A reflective code disc, 42 outside, 34 inside and 0.2 thick, must turn true with a wheel's aluminium cover at up to 400 rpm; this part joins the two. Heights run from the wheel's middle. The cover offers a turned boss 32.92 across, from 20.5 to 24.5, and at 24.5 a flat face that reaches 37 across. The disc's reading face looks inward and belongs at 20.25, opposite a fixed head whose top is at 19.35, with its track at radius 18.4. A fixed plug and socket stand up to 21.2 from radius 24.8 outward. There is no load but the disc's own, and both joints are glued. 12,000 a year.

Any offset between disc and axis shows up as a false speed ripple, so centring decides the making. The hub is turned from 6061-T6 tube, with its bore and the disc's recess cut in one chucking. Aluminium also grows at nearly the same rate as the cover.

The bore is 33, leaving 0.04 mm of glue all round the boss. A neck 37 across reaches up to the cover's face at 24.5, and that contact sets the disc's height.

The plate is 44 across, inside the plug's circle. Its recess is 42.06 wide and 0.5 deep: 0.03 of clearance all round centres the disc, and the lip stands 0.3 beyond the disc's reading face. Behind the disc 1.8 mm of plate keeps it flat. The lip lies outside the track, so it doesn't cover what the head reads.

CAD program (CadQuery, mm):

```python
"""Encoder hub. Its lip centres the disc."""

import cadquery as cq

LEAD_IN = 0.5
HUB_BORE = 33
HUB_STOP_D = 37
HUB_STOP_Z = 24.5
LAMINATION_T = 0.5
LAMINATIONS = 52  # steel sheets in the fixed stator, whose middle is the wheel's
STACK_Z = LAMINATIONS * LAMINATION_T / 2
LIP_H = 3.8
GLUE_GAP = 0.03
BOARD_Z = STACK_Z + LIP_H + LAMINATION_T  # underside of the fixed board that carries the head
BOARD_T = 1
HEAD_BODY = (4, 4, 1.05)
ENCODER_GAP = 0.9
DISC_D = 42
DISC_T = 0.2
DISC_Z = BOARD_Z + BOARD_T + HEAD_BODY[2] + ENCODER_GAP
HUB_D = 44
HUB_PILOT_D = DISC_D + 2 * GLUE_GAP
HUB_PILOT_L = 0.5
HUB_PLATE_T = 1.8

face = DISC_Z + DISC_T
bore, pilot, stop, lip, back = HUB_BORE / 2, HUB_PILOT_D / 2, HUB_STOP_D / 2, face - HUB_PILOT_L, face + HUB_PLATE_T
hub = (
    cq.Workplane("XZ")
    .polyline([(bore, face), (pilot, face), (pilot, lip + 0.2), (pilot + 0.2, lip), (HUB_D / 2, lip), (HUB_D / 2, back),
               (stop, back), (stop, HUB_STOP_Z), (bore + LEAD_IN, HUB_STOP_Z), (bore, HUB_STOP_Z - LEAD_IN)])
    .close()
    .revolve(360, (0, 0), (0, 1))
)

result = hub
```
